A television's picture is seen through a 72 mm square opening, its corners rounded to 8 mm radius, in a flat mahogany-faced panel, and four of these pieces frame it. From the opening's centre the nearest other woodwork is 55 mm away, above. The viewer sits half a metre off and may lean to either side, so the frame must not stand far forward. At four a set, the works needs 1,200 a year.

The frame has to draw the eye to a small opening without shading it. I make it of mahogany to match the panel, 11 mm wide and only 4.5 mm high. Its inner edge lies on the line of the opening's straight sides and its outer edge 47 mm from the centre, which leaves 8 mm of plain panel above. The frame's inner corners are square, so at each mitre 3.3 mm of the panel's rounded corner shows inside it.

The section is a plain rounded bead between two 1 mm flats, with edges 2 mm high. It is symmetrical, so a strip can be cut from either end and no piece can be fitted the wrong way round. The bead is moulded on a long strip with the grain running along it. Each piece is then mitred at 45 degrees to 94 mm on its long side. The 2 mm edge gives the mitre enough thickness to glue without chipping.

CAD program (CadQuery, mm):

```python
"""Window moulding, drawn as the frame's top piece.

The origin is at the middle of its outer edge, on the panel's face.
The opening's centre lies at y = -47, and z points toward the viewer.
"""

from math import radians, tan
import cadquery as cq

BORDER_H = 5
WINDOW_BEAD_W = 11
WINDOW_BEAD_H = 4.5
BEAD_EDGE = 2
WINDOW = 72


def window_bead_section():
    return (
        cq.Workplane("YZ")
        .moveTo(1 - WINDOW_BEAD_W, BEAD_EDGE)
        .lineTo(-WINDOW_BEAD_W, BEAD_EDGE)
        .lineTo(-WINDOW_BEAD_W, 0)
        .lineTo(0, 0)
        .lineTo(0, BEAD_EDGE)
        .lineTo(-1, BEAD_EDGE)
        .threePointArc((-WINDOW_BEAD_W / 2, WINDOW_BEAD_H), (1 - WINDOW_BEAD_W, BEAD_EDGE))
        .close()
    )


section = window_bead_section()
apothem = WINDOW / 2 + WINDOW_BEAD_W
mitre = 45

half = apothem * tan(radians(mitre))
wedge = (
    cq.Workplane("XY")
    .polyline([(half, 0), (-half, 0), (0, -apothem)])
    .close()
    .extrude(BORDER_H)
)
strip = section.extrude(half, both=True).intersect(wedge)

result = strip
```
